Under a robot vacuum, a frame must keep the sweeping roller in place and lead the robot over 10 mm sills. Owners remove it by hand to clear hair. Origin: roller axis, x rearward, y to the right from the middle, z from the floor.
- Roller: axis at z 19, radius 19.6 with bristles, 133 long over its end discs.
- Its right bearing block, 12 wide, ends at y 75 with its underside at z 10. Unless stopped, it slides outward and frees the roller. The chassis is open there to y 80.5.
- Chassis underside: z 10, and 14 ahead of x -29. Covers under the higher part reach down to z 12.2 and end at x -35.4, but leave the finger hollows open.
- At the left, the roller's gearbox starts at y -73 and reaches down to z 6.6.
- Catches: walls facing the roller at x ±27.4, upper edges at z 24, behind slots 3.2 deep and 9.2 wide at y ±24.
- Finger hollows, 15 across, at x -41, y ±60.
- A rubber lip 1.4 thick and 134.6 long must be held behind the roller.
- 60,000 a year.

I treat it as a sledge: a flat ABS frame from z 6.6 to 9.9 whose nose rises at 28 degrees to 11.5, above the sill. The tail is chamfered for reversing. The opening, 35.2 x 134.6 mm, just clears the bristles.

Four snap arms hold it. Each is about 14 mm long, 1.4 thick and 8 wide, with a 0.8 mm barb. Bending by that barb strains the root by 1.5 x 1.4 x 0.8 / 14.15² = 0.8 %, which ABS can repeat. The barbs' holding faces slope at 55 degrees, so a pull at the nose, over the finger hollows, frees them. Windows under the barbs let the mould form them without slides.

A tab at y 75.2, 0.2 behind the bearing block, keeps the roller on its drive until the guard is off. The lip is glued into a groove 1.5 wide and 2 deep behind the opening.

The model, in FreeCAD:

```python
"""Roller guard. A sledge: its nose rises in front of the belly, higher than a 10 mm sill, and its tail is chamfered for backing.
Here x = 0 is the robot's middle, 15 behind the roller's axis; y and z are the brief's."""

import FreeCAD as App
import Part
from FreeCAD import Vector
from math import radians, tan

SIDES = (-1, 1)
WALL = 2
DRAFT = 0.6
PLAY = 0.2
CLIP_T, CLIP_W, BARB, BARB_H = 1.4, 8, 0.8, 2.5
BELLY = 10
NOSE = 14
FLANK_X = 6.5
PAN = [(-44, 72), (-75.4, 82), (-75.4, 114), (-66, 125), (-44, 125), (-40, 129.5), (FLANK_X, 129.5), (FLANK_X, 180)]  # where the floor steps down
BUMPER_LOW = 11.5
RAMP_ANGLE = 28  # of the nose, which leads the robot over sills of up to 10
ROLLER_X = -15
ROLLER_Y = 64.5
BLOCK_L = 8
TUNNEL_Y = 71
GUARD_CLIP_Y = 24
GUARD_CATCH = 27.4
GUARD_HOLD = 24
GUARD_LOW = 6.6
GUARD_NOSE = -50
LET_GO = 55
SQUEEGEE_X, SQUEEGEE_T = 4.6, 1.4


def wedge(low, high, z0, z1):
    """A solid between two rectangles (x0, x1, y0, y1), low at z0 and high at z1."""
    ax0, ax1, ay0, ay1 = low
    bx0, bx1, by0, by1 = high
    # makeWedge tapers along y; the turn brings its x, y, z to y, z, x
    solid = Part.makeWedge(ay0, z0, ax0, bx0, by0, ay1, z1, ax1, bx1, by1)
    return solid.rotated(Vector(0, 0, 0), Vector(1, 1, 1), 120)


def rise(panel, z0, z1, draft=DRAFT, r=0, tip=False):
    """Extrudes a rectangle (x0, x1, y0, y1) from z0 to z1, narrowing by its draft. r: corner radius. tip: the rectangle is the small end."""
    x0, x1 = sorted(panel[:2])
    y0, y1 = sorted(panel[2:])
    inset = abs(z1 - z0) * tan(radians(draft))
    i, j = (-inset, 0) if tip else (0, inset)
    if z1 < z0:
        z0, z1, i, j = z1, z0, j, i
    if not r:
        return wedge((x0 + i, x1 - i, y0 + i, y1 - i), (x0 + j, x1 - j, y0 + j, y1 - j), z0, z1)

    left, right, front, back = x0 + r, x1 - r, y0 + r, y1 - r
    along = wedge((x0 + i, x1 - i, front, back), (x0 + j, x1 - j, front, back), z0, z1)
    parts = [wedge((left, right, y0 + i, y1 - i), (left, right, y0 + j, y1 - j), z0, z1)]
    for cx, cy, angle in ((right, back, 0), (left, back, 90), (left, front, 180), (right, front, 270)):
        centre = Vector(cx, cy, z0)
        corner = Part.makeCone(r - i, r - j, z1 - z0, centre, Vector(0, 0, 1), 90)
        parts.append(corner.rotated(centre, Vector(0, 0, 1), angle))
    return along.multiFuse(parts).removeSplitter()


def across(points, width, y=0):
    """Extrudes a side view of (x, z) across y."""
    ring = [Vector(px, y - width / 2, pz) for px, pz in [*points, points[0]]]
    return Part.Face(Part.makePolygon(ring)).extrude(Vector(0, width, 0))


def clip(face, y, root, catch, way, ramp=0):
    """A snap arm whose barb reaches past the wall at x = face, toward way, beyond the height catch. With a ramp, a pull frees it."""
    up = 1 if catch > root else -1
    x, hook = lambda out: face + way * out, lambda out: catch + up * out * tan(radians(ramp))
    tip = hook(BARB) + up * BARB_H
    arm = rise((x(-PLAY - CLIP_T), x(2), y - CLIP_W / 2, y + CLIP_W / 2), root, tip, tip=True)
    return arm.cut(across([(x(-2 * PLAY), root), (x(-PLAY), hook(-PLAY)), (x(BARB), hook(BARB)), (x(BARB), hook(BARB) + up * 0.5),
                           (x(-0.4), tip), (x(4), tip), (x(4), root)], 2 * CLIP_W, y))


def clip_window(face, y, way):
    """The opening through which the mould forms the underside of a barb."""
    return face - way * 2 * PLAY, face + way * (BARB + 0.6), y - CLIP_W / 2 - 0.3, y + CLIP_W / 2 + 0.3


CAP_T = 2
GUARD_TOP = BELLY - 0.1
GUARD_MOUTH, GUARD_REACH = 17.6, ROLLER_Y + CAP_T + 0.8
NOSE_TIP = BUMPER_LOW
NOSE_FOOT = GUARD_NOSE + (NOSE_TIP - GUARD_LOW) / tan(radians(RAMP_ANGLE))

x, block, tail = ROLLER_X, TUNNEL_Y + BLOCK_L / 2, ROLLER_X + GUARD_CATCH + 7
p = rise((GUARD_NOSE - 1, tail + 1, -TUNNEL_Y - 0.7, TUNNEL_Y + 0.7), NOSE, GUARD_LOW, r=3)
p = p.fuse(rise((x - 12, x + 12, GUARD_REACH, block + 8), GUARD_TOP, GUARD_LOW, r=3)).removeSplitter()
step = PAN[0][0] - 0.3
p = p.common(across([(GUARD_NOSE, NOSE_TIP), (NOSE_FOOT, GUARD_LOW), (tail - 4.6, GUARD_LOW), (tail, GUARD_TOP - 0.8), (tail, GUARD_TOP), (step, GUARD_TOP),
                     (step - 0.1, GUARD_TOP + 1), (GUARD_NOSE + 1, NOSE_TIP + 1.4), (GUARD_NOSE + 0.05, NOSE_TIP + 1.4)], 200)).removeSplitter()
p = p.cut(rise((x - GUARD_MOUTH, x + GUARD_MOUTH, -GUARD_REACH, GUARD_REACH), GUARD_LOW, GUARD_TOP))
slot = (SQUEEGEE_T + 0.1) / 2
p = p.cut(rise((SQUEEGEE_X - slot, SQUEEGEE_X + slot, -GUARD_REACH - 0.2, GUARD_REACH + 0.2), GUARD_LOW, GUARD_LOW + WALL, draft=0))
# The tab behind the right bearing block keeps the roller on its drive
p = p.fuse(rise((x - 5, x + 5, block + PLAY, block + PLAY + WALL), GUARD_TOP, BELLY + 5, draft=4))
for way in SIDES:
    for side in SIDES:
        p = p.fuse(clip(x + way * GUARD_CATCH, side * GUARD_CLIP_Y, GUARD_TOP, GUARD_HOLD + 0.05, way, LET_GO))
        p = p.cut(rise(clip_window(x + way * GUARD_CATCH, side * GUARD_CLIP_Y, way), GUARD_LOW, GUARD_TOP, draft=0))

result = p.removeSplitter()
Part.show(result)
```
